A quadrotor's bumper is a loop of six stiff strips, 4.5 mm high, that swings 6° when struck and pushes a folding wall with its tip. This part is the continuous middle layer that joins the strips and sets the distances between the loop's corners. Seen from above, with the swing point as datum and x outwards, the fixed root starts at x = −15 mm, the corners lie at (13, 0), (21.2, −22.6), (10.2, −33.5) and (−2.6, −35.8), and the tip is at (−45.8, −2). At each corner a glued brace has tenons, 1.4 mm wide and 0.8 mm high, through both adjoining strips, centred 3.8 mm from the corner. On the last strip a heel 14 mm before the tip lands on a sill at full swing. Stiff layers on both sides carry the bending. 40 a year.

If the strips were separate, four corner joints would add up their errors at a tip that must meet a small spot on the wall. One film through the whole loop fixes every length in a single laser cut. It doesn't fix the angles, which the braces set: 1° at the last corner moves the tip by about 1 mm. So the last brace is glued while the tip rests on its spot on the wall. I use 0.025 mm PET, laminated flat and then creased at 70°, 65°, 35° and 48°.

Flat, it is about 135 mm long and 4.5 mm high, so the films for one craft lie side by side on one small sheet.

Eight slots, each 3.2 × 1 mm, let the brace tenons through. They are longer than the tenons because the tenons enter at a slant.

The last strip is 54.9 mm long. Over its final 26 mm it tapers to a point 0.8 mm high, which saves mass where it moves most. A step in the lower edge, 14 mm from the tip, forms the heel.

The model, in FreeCAD:

```python
"""Trigger core. One film from the root to the tip, creased at the four corners.

x points outwards and z up. The swing point, at the strips' mid-height, is at (20, 0, -0.6)."""

import math
import FreeCAD as App
import Part
from FreeCAD import Vector

FILM = 0.025
CREASE = 0.05  # inside radius of the crease at each corner, which a brace then holds
STRIP_H, STRIP_MID = 4.5, -0.6
ROOT_START, TRIGGER_HINGE = 5, 20
SHORT_FACET, LONG_FACET, MID_FACET, TRIGGER_LEG = 13, 24, 15.5, 54.9
FACETS = (SHORT_FACET, LONG_FACET, MID_FACET, SHORT_FACET, TRIGGER_LEG)
CORNERS = (70, 65, 35, 48)
CORNER_GAP = 0.5
SLOT_L, SLOT_W, SLOT_AT = 3.2, 1, 3.8
POINT_L, POINT_H, TAPER_L = 12, 0.8, 26
HEEL_AT, HEEL_H = 14, 1.3  # from the tip. With its heel on the sill the leg is a strut, and the loop a spring that takes the crash
BRACE_L = 6


def sind(a): return math.sin(math.radians(a))


def cosd(a): return math.cos(math.radians(a))


def polar(r, a): return Vector(r * cosd(a), r * sind(a), 0)


def trigger_leg():
    top, heel = STRIP_H / 2, TRIGGER_LEG - HEEL_AT
    outline = [(CORNER_GAP, -top), (TRIGGER_LEG - TAPER_L, -top), (heel, -HEEL_H), (heel, 0),
               (TRIGGER_LEG, -POINT_H / 2), (TRIGGER_LEG, POINT_H / 2), (TRIGGER_LEG - POINT_L, top), (CORNER_GAP, top)]
    points = [Vector(x, y, -FILM / 2) for x, y in outline]
    return Part.Face(Part.makePolygon(points + points[:1])).extrude(Vector(0, 0, FILM))


def slot_cutter():
    a, r, z = (SLOT_L - SLOT_W) / 2, SLOT_W / 2, -FILM
    wire = Part.Wire([
        Part.LineSegment(Vector(-a, -r, z), Vector(a, -r, z)).toShape(),
        Part.Arc(Vector(a, -r, z), Vector(a + r, 0, z), Vector(a, r, z)).toShape(),
        Part.LineSegment(Vector(a, r, z), Vector(-a, r, z)).toShape(),
        Part.Arc(Vector(-a, r, z), Vector(-a - r, 0, z), Vector(-a, -r, z)).toShape(),
    ])
    return Part.Face(wire).extrude(Vector(0, 0, 2 * FILM))


HEADINGS = [-sum(CORNERS[:i]) for i in range(len(FACETS))]
LOOP = [Vector(TRIGGER_HINGE, 0, STRIP_MID)]
for length, heading in zip(FACETS, HEADINGS):
    LOOP.append(LOOP[-1] + polar(length, heading))
# On each facet x runs along the film, y up and z into the loop
FACET_PLANES = [App.Placement(p, App.Rotation(Vector(0, 0, 1), h) * App.Rotation(Vector(1, 0, 0), 90))
                for p, h in zip(LOOP, HEADINGS)]


def film_side(radius):
    """One side of the film, with this radius at the creases: its start, its end and its edges."""
    mid_radius = CREASE + FILM / 2
    offset = radius - mid_radius
    start = Vector(ROOT_START, offset, STRIP_MID)
    end = LOOP[-2] + polar(BRACE_L, HEADINGS[-1]) + polar(offset, HEADINGS[-1] + 90)
    edges, last = [], start
    for corner, angle, heading in zip(LOOP[1:-1], CORNERS, HEADINGS):
        tangent = mid_radius * math.tan(math.radians(angle / 2))
        centre = corner - polar(tangent, heading) + polar(mid_radius, heading - 90)
        a, b, c = [centre + polar(radius, heading + 90 - turn) for turn in (0, angle / 2, angle)]
        edges += [Part.LineSegment(last, a).toShape(), Part.Arc(a, b, c).toShape()]
        last = c
    edges.append(Part.LineSegment(last, end).toShape())
    return start, end, edges


outer_start, outer_end, outer_edges = film_side(CREASE + FILM)
inner_start, inner_end, inner_edges = film_side(CREASE)
tip_edge = Part.LineSegment(outer_end, inner_end).toShape()
root_edge = Part.LineSegment(inner_start, outer_start).toShape()
profile = Part.Face(Part.Wire(outer_edges + [tip_edge] + inner_edges[::-1] + [root_edge]))
profile.translate(Vector(0, 0, -STRIP_H / 2))
core = profile.extrude(Vector(0, 0, STRIP_H))
core = core.fuse(trigger_leg().transformed(FACET_PLANES[-1].toMatrix())).removeSplitter()

slots = [*[(plane, SLOT_AT) for plane in FACET_PLANES[1:]], *[(plane, l - SLOT_AT) for plane, l in zip(FACET_PLANES[:-1], FACETS)]]
slot = slot_cutter()
core = core.cut([slot.transformed((plane * App.Placement(Vector(x, 0, 0), App.Rotation())).toMatrix()) for plane, x in slots])

result = core.removeSplitter()
Part.show(result)
```
